We need 900 a year of a small closing piece for a toothed-belt joint. Both belt ends lie with their teeth in a grooved block, and this part keeps them there while the joint shuttles back and forth.

Datum: z up from the machine's bed, y from the block's middle along the belt.

- Block: y ±20, z 1.5 to 30. The belt's back is level with two flat lands, at z 1.5 to 8.2 and 23.8 to 30.
- M3 threads in the block at y = ±15, z = 5 and 27.
- Belt: 15 mm wide, strand pull up to 190 N. Assume that no more than this pushes outward.
- Room: z between 0 and 30, and 6.9 mm outward from the lands, screw heads included.
- Indoor air; removed only to change a belt.

This is a flat lid, so it is laser cut from 1.9 mm DC01 sheet, tumbled to take off the edges and zinc plated.

Thickness follows from bending between the screw rows, 22 mm apart. If the full 190 N pressed in the middle, the moment would be 190 x 22 / 4 = 1,045 N mm. A 40 x 1.9 mm section has a modulus of 24 mm³, which gives 44 MPa, far below yield. With 3 mm high M3 heads it takes 4.9 mm of the 6.9 mm allowed.

The plate is 40 x 27.4 mm with 2 mm corners, and covers all the grooves. Holes of 3.4 mm let it settle on the lands. It is centred on the holes at z = 16, and so is the same both ways along the belt and either way up: it reaches from z = 2.3 to 29.7, and keeps 1 mm of metal outside the holes.

The height follows from the room. The play in the holes lets the plate rise 0.2 mm, to z = 29.9, which is still inside. A plate of 29 mm, level with the block at z = 30, would rise 0.2 mm past the limit. Its holes would lie 3 mm from one edge and 4 mm from the other, so upside down it would still take its screws, and then stand up to z = 31, 1 mm too high.

The part in CadQuery (millimetres):

```python
"""Clamp plate, drawn flat: x runs along the belt (the brief's y), y is the height above the bed (the brief's z), and z points outward from the lands."""

import cadquery as cq


def grid(wide, long, u=0, v=0):
    """The four corners of a hole pattern about (u, v)."""
    return [(u + a * wide / 2, v + b * long / 2) for b in (-1, 1) for a in (-1, 1)]


BRACKET_T = 1.9
CLEAR = {3: 3.4, 4: 4.5, 5: 5.5, 8: 9}
BELT_MID = 16
CLAMP_L = 40
CLAMP_HOLES = grid(30, 22, 0, BELT_MID)


def make_clamp_plate():
    plate = (
        cq.Workplane("XY")
        .center(0, BELT_MID)  # centred on the holes, so that it fits either way up
        .rect(CLAMP_L, 27.4)
        .extrude(BRACKET_T)
        .edges("|Z")
        .fillet(2)
    )
    holes = cq.Workplane("XY").pushPoints(CLAMP_HOLES).circle(CLEAR[3] / 2).extrude(BRACKET_T)
    return plate.cut(holes)


result = make_clamp_plate()
```
